- Keeps a cooling fan's vibration out of the fins that it is held against. On the fan's far face, the wire that holds it lies across the pad.
- Datum: fan axis, in the face of the fan's frame.
- Frame: 120 mm square, hard plastic, corner flange about 4.4 mm thick. It may be recessed, cut back by 2 mm at the edge and drilled to suit.
- The air opening has a radius of 58.3 mm; keep out of it.
- A screw hole of 4.3 mm at (52.5, 52.5) takes the hook of a 1.2 mm wire, which bends over the face at a radius of 2.4 mm.
- Room: 1 mm in front of the face; lips of the fins stand 61 mm from the axis.
- Load: about 5.5 N a pad, for years, in air up to 60 °C.
- Replaceable by hand, without glue.
- Needed: 320,000 a year.

The pad must stay springy under steady load in warm air, so it is silicone, compression moulded.

It covers the flange's face with 1.8 mm of rubber, 0.8 sunk and 1 proud, and wraps the edge with a skirt 2.4 mm thick. The skirt ends 60.4 mm from the axis, 0.6 short of the fins' lips, so the fan touches them with rubber first. An arc of 67 mm radius keeps the face clear of the air opening. 

A leaf-shaped window, 8.4 mm across, surrounds the screw hole. The wire's bend dips below the pad's face there and needs the room.

Two pegs of 2.5 mm hold the pad without glue. Their barbs, 3.2 mm across, pull through the flange and grip behind it. They are small enough to strip out of a shut mould. The outer edge is rounded by 0.8 mm.

The model, in CadQuery:

```python
"""Corner pad. z = 0 lies in the frame's face."""

import cadquery as cq

fan = 120
fan_t = 25
fan_holes = 105
flange_t = 4.5
pad_side, pad_r, pad_arc, pad_end, pad_proud, pad_sunk, pad_round, skirt_t, leaf = 60.4, 7.5, 67, 35, 1, 0.8, 0.8, 2.4, 8.4
peg_d = 2.5
peg_head = 3.2
peg_tip = 1.5
pegs = [(54.5, 44), (44, 54.5)]


def turned(*corners):
    """Revolves an outline of (r, z) about z."""
    return cq.Workplane("XZ").polyline(corners).close().revolve(360, (0, 0, 0), (0, 1, 0))


def pad_face():
    """The part of a pad that is sunk into the flange, with its leaf-shaped window."""
    inner = pad_side - skirt_t
    base = cq.Workplane("XY", origin=(0, 0, -pad_sunk))
    window = (
        base.center(fan_holes / 2, fan_holes / 2)
        .rect(leaf, leaf)
        .extrude(fan_t)
        .edges("|Z")
        .edges(">XY or <XY")
        .fillet(leaf / 2)
    )
    return (
        cq.Workplane("XY", origin=(0, 0, -pad_sunk))
        .rect(inner, inner, centered=False)
        .extrude(fan_t)
        .cut(cq.Workplane("XY", origin=(0, 0, -pad_sunk)).circle(pad_arc).extrude(fan_t))
        .cut(window)
    )


face, inner = pad_face(), pad_side - skirt_t
peg = turned((0, -flange_t - peg_tip), (peg_d / 2 - 0.3, -flange_t - peg_tip), (peg_head / 2, -flange_t - 0.4), (peg_head / 2, -flange_t + 0.1),
             (peg_d / 2, -flange_t + 0.1), (peg_d / 2, 0), (0, 0))
pad = (
    cq.Workplane("XY", origin=(0, 0, -flange_t))
    .rect(2 * pad_side, 2 * pad_side)
    .extrude(flange_t + pad_proud)
    .edges("|Z")
    .fillet(pad_r)
    .faces(">Z")
    .edges()
    .fillet(pad_round)
)
hollow = (
    cq.Workplane("XY", origin=(0, 0, -flange_t))
    .rect(2 * inner, 2 * inner)
    .extrude(fan_t)
    .edges("|Z")
    .fillet(pad_r - skirt_t)
)
skirt = (
    cq.Workplane("XY", origin=(pad_end, pad_end, -flange_t))
    .rect(fan / 2, fan / 2, centered=False)
    .extrude(fan_t)
    .cut(hollow)
)
pad = pad.intersect(skirt.union(face))
for x, y in pegs:
    pad = pad.union(peg.translate((x, y, 0)))

result = pad
```
